In each pole of a gas circuit breaker, a round copper cup rises into a fixed contact and carries the main current. Design that fixed contact.

Datum: the downward shoulder of the carrier above, Ø96. Below the shoulder the carrier has a male thread M88 × 1.5, ending 14 mm down. The cup is Ø80 with a 4 mm rounded mouth. Closed, its mouth stands 78 mm below the datum; open, 138 mm. The open gap must be at least 40 mm. A nozzle up to Ø70 moves inside with the cup; the insulating case outside has a Ø118 bore.

It carries 3150 A continuously and 100 kA peak in a fault, and meets the cup at 2 m/s. The gas is SF6 at 3.8 bar absolute, with arc products in it. Build 1800 a year.

The contact must grip the cup all round and stay springy when hot, so I turn a tube from chromium copper, slit it into 24 fingers and silver it.

The tube is 94 long: it overlaps the closed cup by 16 and leaves 44 open. Its beads are bored Ø79.2, so the Ø80 cup spreads each finger by 0.4. A finger is 10 wide, 3.5 thick and about 64 long to its root, with a stiffness near 53 N/mm: 21 N each, at 65 MPa. Two grooves hold garter springs that add to this.

The fingers together have 850 mm², or 3.7 A/mm², and 800 mm² at the upper garter groove, or 3.9. That is dense, but thicker fingers stiffen with the cube, so the heat run must settle it.

Above the slits the wall thickens to Ø96 for the M88 thread, 18 deep. Two opposite Ø6 holes take a hook spanner and an M4 screw locks the thread. The lower outer edge is rounded 4 mm to keep the field low.

The part in FreeCAD (millimetres):

```python
"""Finger ring. The fixed main contact: a slit tube whose beads press on the cup.
z = 0 is its lower end, and z points up; its top, z = 94, seats on the carrier's shoulder, the brief's datum."""

import FreeCAD as App
import Part
from FreeCAD import Vector

CUP_D = 80
CONTACT_R = 4
CARRIER_T = 18
FINGER_D, FINGER_BORE, FINGER_THREAD, FINGER_H, FINGERS = 96, 85, 88, 94, 24
SAW_D, SAW_AT = 40, Vector(54, 0, 53)  # radius and height at which the slitting saw runs out
FINGER_SLIT = 1.5
FINGER_BEAD_Z = (4, 8)
FINGER_RAMP = 24
FINGER_NECK_D, FINGER_NECK_Z = 92, (72, 76)  # below this taper the fingers are 3.5 thick
SPANNER_Z, SPANNER_HOLE, RING_SCREW = 85, 6, 4  # for a hook spanner, and the set screw that locks the ring
GARTER_D = 4
GARTER_Z = (7, 13)
BITE = 0.4

X, Y, Z = Vector(1, 0, 0), Vector(0, 1, 0), Vector(0, 0, 1)


def half_section(points):
    """A closed (radius, z) outline to revolve."""
    points = [Vector(r, 0, z) for r, z in points]
    return Part.Face(Part.makePolygon(points + points[:1]))


bore, bead, neck, outside = FINGER_BORE / 2, CUP_D / 2 - BITE, FINGER_NECK_D / 2, FINGER_D / 2
thread, thread_z = FINGER_THREAD / 2, FINGER_H - CARRIER_T
piece = half_section([(bead + 2, 0), (neck, 0), (neck, FINGER_NECK_Z[0]), (outside, FINGER_NECK_Z[1]), (outside, FINGER_H),
                      (thread, FINGER_H), (thread, thread_z), (bore, thread_z),
                      (bore, FINGER_RAMP), (bead, FINGER_BEAD_Z[1]), (bead, FINGER_BEAD_Z[0])]).revolve(Vector(0, 0, 0), Z, 360)

rim = [e for e in piece.Edges
       if isinstance(e.Curve, Part.Circle) and abs(e.Curve.Radius - neck) < 1e-4 and abs(e.CenterOfMass.z) < 1e-4]
piece = piece.makeFillet(CONTACT_R, rim)

for z in GARTER_Z:
    piece = piece.cut(Part.makeTorus(neck, GARTER_D / 2, Vector(0, 0, z)))

piece = piece.cut(Part.makeCylinder(SPANNER_HOLE / 2, 2 * FINGER_D, Vector(0, -FINGER_D, SPANNER_Z), Y))
piece = piece.cut(Part.makeCylinder(RING_SCREW / 2, outside, Vector(bore / 2, 0, SPANNER_Z), X))

# the slit runs out at the top in the round of the saw
saw_r = SAW_D / 2
start = SAW_AT - X * saw_r
end = SAW_AT + X * saw_r
run_out = Part.Arc(start, SAW_AT + Z * saw_r, end).toShape()
sides = Part.makePolygon([end, Vector(end.x, 0, -saw_r), Vector(start.x, 0, -saw_r), start])
kerf = Part.Face(Part.Wire([run_out] + sides.Edges)).extrude(Y * FINGER_SLIT)
kerf.translate(Y * (-FINGER_SLIT / 2))
piece = piece.cut([kerf.rotated(Vector(0, 0, 0), Z, i * 360 / FINGERS) for i in range(FINGERS)])

result = piece
Part.show(result)
```
